Air at up to 8 bar drives this piston up and down in a small gripper, 1,500 a year. Heights are in mm above its underside at the bottom of its stroke.

- Bore 25, stroke 6.6. The cylinder's floor is at −0.3 and its ceiling at 14.3.
- The seal, an O-ring 21.2 x 1.8, may touch the wall only between 4.3 and 13.3; air ports open beyond.
- A fixed bush, 14 in diameter, hangs from the ceiling down to 10.4. It guides the rod, and the piston must stop against it.
- The rod, 6.96 in diameter, has its foot at 2.4, with an M3 thread for a countersunk screw from below.
- A split magnet ring, 24.4 x 20 x 1.5, travels along for outside switches.
- Force: 393 N up, 362 N down.

The bush guides the rod, so the piston need not bear on the wall. I turn it to 24.8 mm, 0.1 mm clear all round, and let it float on its seal. Aluminium is light and strong enough, and anodising hardens it.

The seal's place follows from the ports. Its groove runs from 4.4 to 6.6 mm, so at the top of the stroke it ends at 13.2 mm, just short of the limit. The magnet has its own groove below.

The piston is 7.4 mm high. A recess 14.6 mm wide and 3.6 mm deep swallows the hanging bush, and its floor lands on the bush after exactly 6.6 mm, with 0.3 mm left under the ceiling for air. In that floor a seat 7 mm wide and 1.4 mm deep centres the rod. The air loads the screw only on the down stroke: 362 N on 5 mm² is about 72 MPa.

The model, in build123d:

```python
"""Piston, drawn from its underside up.

CLIP_Z, CAP_Z, FLOOR_Z, PISTON_Z, BORE_Z, BUSH_Z and WELL_Z are heights above the gripper's base, which lies 5 mm below that underside.
"""

from build123d import *

UP = (Align.CENTER, Align.CENTER, Align.MIN)
DOWN = (Align.CENTER, Align.CENTER, Align.MAX)
LEAD = 0.3  # lead-in chamfers and broken edges
AXIAL_PLAY = 0.1
STROKE = 6  # of each jaw
ROD_ARM = 7.7
JAW_ARM = 7
WELL_Z = 22.9
LEVER_RATIO = ROD_ARM / JAW_ARM
PISTON_STROKE = round(STROKE * LEVER_RATIO, 2)
BORE = 25
BORE_Z = 9.3  # where the piston seal's track begins
CLIP_Z = 1  # underside of the circlip that holds the cylinder's floor in
CLIP_T = 1.2
CAP_Z = CLIP_Z + CLIP_T
CAP_LAND = 0.6
CAP_GROOVE_W = 1.3
CAP_H = CAP_GROOVE_W + 2 * CAP_LAND
FLOOR_Z = CAP_Z + CAP_H
AIR_GAP = 0.3  # left at each end of the stroke
PISTON_Z = FLOOR_Z + AIR_GAP
PISTON_D, LAND = BORE - 0.2, 0.8
PISTON_GROOVE_D, PISTON_GROOVE_W = 21.85, 2.2  # 10% squeeze on the stretched cord
PISTON_GROOVE_Z = BORE_Z + AXIAL_PLAY - PISTON_Z
PISTON_H = PISTON_GROOVE_Z + PISTON_GROOVE_W + LAND
MAGNET_BORE = 20
MAGNET_T = 1.5
MAGNET_GROOVE_W = MAGNET_T + AXIAL_PLAY
MAGNET_GROOVE_Z = PISTON_GROOVE_Z - LAND - MAGNET_GROOVE_W
ROD_BORE, BUSH_L = 7, 7.5
BUSH_COLLAR_D = 14
BUSH_Z = WELL_Z - BUSH_L
CUP_D, CUP_Z = BUSH_COLLAR_D + 2 * AIR_GAP, BUSH_Z - PISTON_STROKE - PISTON_Z  # the piston's recess for the collar
PILOT_DEPTH = 1.4  # seat that centres the rod in the piston
HEADS = {2.5: (4.7, 1.5, 2.7, 2.7, 5), 3: (5.6, 1.65, 3, 3.2, 6)}
PISTON_M = 3
PISTON_SUNK = 0.1


def facing(normal, points):
    """Places on a face that looks along normal."""
    return Locations(*[Plane(origin=point, z_dir=normal).location for point in points])


def hole(d, depth, lead=0.0):
    """A hole at each current place, with a 45 degree lead-in."""
    Cylinder(d / 2, depth, align=DOWN, mode=Mode.SUBTRACT)
    if lead:
        Cone(d / 2, d / 2 + lead, lead, align=DOWN, mode=Mode.SUBTRACT)


def countersunk_hole(m, depth, sunk=0.0):
    """Clearance hole and seat for a countersunk screw whose head lies sunk below the face."""
    _, head_h, _, clearance, seat_d = HEADS[m]
    rim = sunk + head_h - (seat_d - m) / 2
    hole(clearance, depth)
    hole(seat_d, rim)
    with Locations((0, 0, -rim)):
        Cone(clearance / 2, seat_d / 2, (seat_d - clearance) / 2, align=DOWN, mode=Mode.SUBTRACT)


def ring_groove(z, width, inner_d, outer_d):
    """A groove round the z axis, from z upward."""
    with BuildSketch(Plane.XZ) as section:
        with Locations((inner_d / 2, z)):
            Rectangle((outer_d - inner_d) / 2, width, align=Align.MIN)
    revolve(section.sketch, Axis.Z, mode=Mode.SUBTRACT)


with BuildPart() as piston:
    Cylinder(PISTON_D / 2, PISTON_H, align=UP)
    chamfer(piston.edges().filter_by(GeomType.CIRCLE), LEAD)
    ring_groove(PISTON_GROOVE_Z, PISTON_GROOVE_W, PISTON_GROOVE_D, BORE)
    ring_groove(MAGNET_GROOVE_Z, MAGNET_GROOVE_W, MAGNET_BORE, BORE)
    with Locations((0, 0, PISTON_H)):
        hole(CUP_D, PISTON_H - CUP_Z, LEAD)
    with Locations((0, 0, CUP_Z)):
        hole(ROD_BORE, PILOT_DEPTH, LEAD)
    with facing((0, 0, -1), [(0, 0, 0)]):
        countersunk_hole(PISTON_M, CUP_Z, PISTON_SUNK)

result = piston.part
```
